Each motor of a tendon-driven hand winds one 0.8 mm cord while a separate drum on the same shaft pays out its partner. This spool serves the joints with long levers or light loads. Heights are from the motor deck's face.
- Motor shaft: 3 mm, reaching 9 high, with a 0.5 mm flat from 3 high. A bush in the deck, 2.4 long and flush with its face, supports it.
- A second bush, 3.03 mm bore, lies from 18 to 20.4 high in the plate above.
- Cord leaves at 2.9 high, 3.4 mm from the axis to its middle. Winding travel up to 290 degrees.
- The drum sits between 8.5 and 17.7 high. It needs a 5 mm seat, 4 long, on which it can be turned and clamped, and has a 3.03 mm bore beyond that. Its cord leaves at 15.1 high.
- Torque 0.47 N m, peak 0.7.
- Free diameter 11 mm: a key for each of the motor's two screws passes 6.5 mm from the axis.
- The motor must come out without cutting the cord.
- 160 a year.

At 3.4 mm radius the peak torque pulls with 0.7/0.0034 = 206 N. That is too much to hang on a small gearhead's shaft, so the spool ends in a 3 mm journal of its own that runs in the upper bush.

This journal is the weakest section. With the drum's cord tight, the upper bush carries about 165 N, 6.75 mm from the journal's shoulder: 1.1 N m, or about 420 MPa if the drum gives no support. That calls for alloy steel, quenched and tempered: 42CrMo4 then yields at about 900 MPa in so thin a bar, but annealed at little more than 400. The piece is turned from it, from both ends.

The barrel is 6 mm across and 3.15 long, between 10 mm flanges. Three turns fit side by side: the travel, and dead turns that relieve the knot. The knot lies sunk in the hub above.

An M2.5 set screw in the hub bears on the shaft's flat. Slackened, it lets the motor slide out of the 3.03 bore. The lower flange overlaps the heads of the motor's own screws by 0.7 mm, so these stay in the deck, and the motor is drawn back as they are turned. The neck for the drum is 5 mm, and a shoulder below it sets the drum's height.

The model, in CadQuery:

```python
"""Large spool. For the joints that have long levers or light loads: less pull on their pins, and more speed.
z = 0 is the spool's lower face, 0.3 above the motor deck's face."""

import cadquery as cq

RUN = 0.03
WIDE_CORD_HOLE_D = 1.2
AXLE_LEAD = 0.25
SHAFT_D = 3
LARGE_SPOOL_D = 6
SPOOL_FLANGE_D = 10
SPOOL_NECK_D = 5
SPOOL_BARREL = (1, 4.15)
SPOOL_HUB_Z = 8.15
SPOOL_NECK_Z = 12.15
SPOOL_L = 20.2
SPOOL_BORE_L = 9.8
SPOOL_SCREW_Z = 6.15
SPOOL_SET_SCREW = (2.5, 3)
SPOOL_KNOT_R = 3.75
SPOOL_KNOT_D = 2.2
SPOOL_KNOT_L = 2.3


def drilled(y, z, d, depth):
    """A hole that keeps the drill's point."""
    return (
        cq.Workplane("XY", origin=(0, y, z))
        .polyline([(0, 0), (d / 2, 0), (d / 2, depth), (0, depth + 0.3 * d)])
        .close()
        .revolve(360, (0, 0, 0), (0, 1, 0))
    )


def knot_pocket(barrel_z, z):
    """After its dead turns the tendon goes from the barrel into the hub, where its knot lies sunk."""
    cord_hole = cq.Workplane("XY", origin=(0, -SPOOL_KNOT_R, barrel_z)).circle(WIDE_CORD_HOLE_D / 2).extrude(SPOOL_L)
    return cord_hole.union(drilled(-SPOOL_FLANGE_D / 2, z, SPOOL_KNOT_D, SPOOL_KNOT_L))


barrel_d = LARGE_SPOOL_D

rim, barrel, neck, journal, lead = SPOOL_FLANGE_D / 2, barrel_d / 2, SPOOL_NECK_D / 2, SHAFT_D / 2, AXLE_LEAD
spool = (
    cq.Workplane("XZ")
    .polyline([
        (0, 0), (rim, 0), (rim, SPOOL_BARREL[0]), (barrel, SPOOL_BARREL[0]), (barrel, SPOOL_BARREL[1]), (rim, SPOOL_BARREL[1]), (rim, SPOOL_HUB_Z),
        (neck, SPOOL_HUB_Z), (neck, SPOOL_NECK_Z - lead), (neck - lead, SPOOL_NECK_Z), (journal, SPOOL_NECK_Z), (journal, SPOOL_L - lead), (journal - lead, SPOOL_L), (0, SPOOL_L),
    ])
    .close()
    .revolve(360, (0, 0, 0), (0, 1, 0))
)
shaft_bore = cq.Workplane("XY").circle((SHAFT_D + RUN) / 2).extrude(SPOOL_BORE_L)
screw_hole = cq.Workplane("XZ", origin=(0, 0, SPOOL_SCREW_Z)).circle(SPOOL_SET_SCREW[0] / 2).extrude(-SPOOL_FLANGE_D)

result = spool.cut(shaft_bore).cut(screw_hole).cut(knot_pocket(SPOOL_BARREL[1], SPOOL_SCREW_Z))
```
